Task: a hollow shaft in a robot's wrist. It takes torque from a splined coupling and turns a bevel gear, while another shaft, 12.7 mm thick, runs inside it at a different speed.

From the splined end, in mm:
- coupling with 33 internal splines, module 0.7, 20°: 0 to 16
- lip seal for a 25 mm shaft: 26 to 33
- ball bearings, 25 mm bore, 9 wide: 36 to 45 and 130 to 139
- bevel gear, 25 mm bore, with a 5 × 5 × 16 key centred at 147.5: from 139.5 on
- needle bearings of 16 mm outside diameter for the inner shaft: 4 to 14 and 146.5 to 156.5, with a 3 mm lip ring ahead of the first
- the inner shaft's thrust bearing rests on the end, at 157

Between the ball bearings the housing's bore is 38 mm. Peak torque 16 Nm, up to 4,000 rpm, in grease. The coupling is parted for service. 400 a year.

Torque hardly matters. At the weakest place, the key seat, taken as a ring of 19 mm over a 16 mm bore, 16 Nm gives 24 MPa. The sizes follow from what sits inside and outside.

I take bright C45 tube with a 14 mm bore, which clears the inner shaft by 0.65 mm all round. Only the ends are bored to 16 mm for needle bearings and lip ring. Under the splines 2.7 mm of wall is left.

The outside stays at 28.6 mm between the ball bearings, and its two ends are their shoulders. The 25 mm seats are ground to m5. A circlip holds the rear bearing, in a groove between it and the seal.

The splines are hobbed, and the neck lets the hob run out. Splines and seal track are induction-hardened, since the first are parted and joined again and the second is rubbed by the lip. The key seat for the bevel gear is milled before grinding.

The model, in FreeCAD:

```python
"""J5 pinion tube. It lies along z: the splined end, from which the brief measures, is at z = 386, and the bevel gear's end at 543."""

import math
import FreeCAD as App
import Part
from FreeCAD import Vector

PRESS = 0.02
KEY = {25: (5, 5, 16, 3, 2.3)}  # DIN 6885 by shaft (the 25 tube takes a smaller key): wide, high, long, deep in shaft and hub


def polar(r, angle):
    return r * math.cos(math.radians(angle)), r * math.sin(math.radians(angle))


def broken(profile, size):
    """A turned section (r, z) with its square outer corners chamfered."""
    turn = sum(a[0] * b[1] - a[1] * b[0] for a, b in zip(profile, profile[1:] + profile[:1]))
    points = []
    for before, p, after in zip(profile[-1:] + profile, profile, profile[1:] + profile[:1]):
        corner = Vector(p[0], p[1], 0)
        a, b = Vector(before[0], before[1], 0) - corner, Vector(after[0], after[1], 0) - corner
        c = min(size, math.floor(4 * min(a.Length, b.Length)) / 10)
        if c and p[0] and abs(a.dot(b)) < 1e-6 and b.cross(a).z * turn > 0:
            for way in (a, b):
                way.normalize()
                q = corner + way * c
                points.append((q.x, q.y))
        else:
            points.append(p)
    return points


def turned(profile, lead=0.5):
    """The section (r, z) revolved about z, with lead-in chamfers."""
    # Drawn on the -x side, where the seam falls in a gap between the splines
    points = [Vector(-r, 0, z) for r, z in broken(profile, lead)]
    face = Part.Face(Part.makePolygon(points + points[:1]))
    return face.revolve(Vector(0, 0, 0), Vector(0, 0, 1), 360)


def sleeve(bore, d, z0, z1):
    return [(bore / 2, z0), (d / 2, z0), (d / 2, z1), (bore / 2, z1)]


class Splines:
    """Involute splines on a shaft's end, and the neck that the hob runs out into."""

    def __init__(self, module, teeth, face, neck_end):
        self.module = module
        self.teeth = teeth
        self.face = face  # from, to
        self.neck_end = neck_end

    def radius(self, modules):
        """So many modules outside the pitch circle."""
        return self.module * (self.teeth / 2 + modules)

    def neck(self):
        return 2 * self.radius(-1.3), self.face[1], self.neck_end


J5_SPLINES = Splines(0.7, 33, (386, 402), 410)
TUBE_SEAT = 25.012 / 2
TUBE_BAR = 28.575 / 2
TUBE_BORE = 7
NEEDLE_SEAT = (16 - PRESS) / 2
TUBE_GROOVE = (23.9, 420.7, 422)
J5_PINION_TUBE = [(NEEDLE_SEAT, J5_SPLINES.face[0]), (J5_SPLINES.radius(1), J5_SPLINES.face[0]), (J5_SPLINES.radius(1), J5_SPLINES.neck_end), (TUBE_SEAT, 412), (TUBE_SEAT, 431), (TUBE_BAR, 431), (TUBE_BAR, 516),
                  (TUBE_SEAT, 516), (TUBE_SEAT, 543), (NEEDLE_SEAT, 543), (NEEDLE_SEAT, 532.5), (TUBE_BORE, 532.5), (TUBE_BORE, 400), (NEEDLE_SEAT, 400)]
KEYS = {"J5 pinion tube": [(25, 533.5)]}


def make_key(d, z):
    """A key lies on the +x side of its shaft."""
    wide, high, long, deep = KEY[d][:4]
    x, r, half = d / 2 - deep, wide / 2, (long - wide) / 2
    p1, p2 = Vector(x, -r, z - half), Vector(x, -r, z + half)
    p3, p4 = Vector(x, r, z + half), Vector(x, r, z - half)
    outline = [
        Part.LineSegment(p1, p2),
        Part.Arc(p2, Vector(x, 0, z + half + r), p3),
        Part.LineSegment(p3, p4),
        Part.Arc(p4, Vector(x, 0, z - half - r), p1),
    ]
    return Part.Face(Part.Wire([e.toShape() for e in outline])).extrude(Vector(high, 0, 0))


def key_seats(name):
    return [make_key(d, z) for d, z in KEYS[name]]


def recess(d, z0, z1):
    return turned(sleeve(d, 2 * d, z0, z1), 0)


PRESSURE_ANGLE = math.radians(20)
BACKLASH = 0.05


def half_tooth(module, teeth, r):
    """Half the angle of an involute tooth at radius r, in degrees."""
    def involute(angle):
        return math.tan(angle) - angle

    base = module * teeth / 2 * math.cos(PRESSURE_ANGLE)
    return math.degrees((math.pi / 2 - BACKLASH / 2) / teeth + involute(PRESSURE_ANGLE) - involute(math.acos(min(base / r, 1))))


def tooth_gaps(gear):
    pitch = gear.module * gear.teeth / 2
    root, tip = pitch - 1.25 * gear.module, pitch + gear.module + 0.1
    foot = max(root, pitch * math.cos(PRESSURE_ANGLE))
    radii = sorted({root, foot, (foot + pitch) / 2, pitch, (pitch + tip) / 2, tip})
    middle = 180 / gear.teeth
    z = gear.face[0]
    flanks = [[Vector(*polar(r, middle + side * (middle - half_tooth(gear.module, gear.teeth, r))), z) for r in radii] for side in (-1, 1)]
    curves = []
    for flank in flanks:
        curve = Part.BSplineCurve()
        curve.interpolate(flank)
        curves.append(curve.toShape())
    outer = Part.makePolygon([flanks[0][-1], Vector(*polar(tip + 1, middle), z), flanks[1][-1]])
    inner = Part.LineSegment(flanks[1][0], flanks[0][0]).toShape()
    wire = Part.Wire([curves[0]] + outer.Edges + [curves[1], inner])
    gap = Part.Face(wire).extrude(Vector(0, 0, gear.face[1] - gear.face[0]))
    return [gap.rotated(Vector(0, 0, 0), Vector(0, 0, 1), 360 * k / gear.teeth) for k in range(gear.teeth)]


section = J5_PINION_TUBE
cuts = key_seats("J5 pinion tube") + [recess(*TUBE_GROOVE), recess(*J5_SPLINES.neck())] + tooth_gaps(J5_SPLINES)
lead = 0.5

result = turned(section, lead).cut(cuts)
Part.show(result)
```
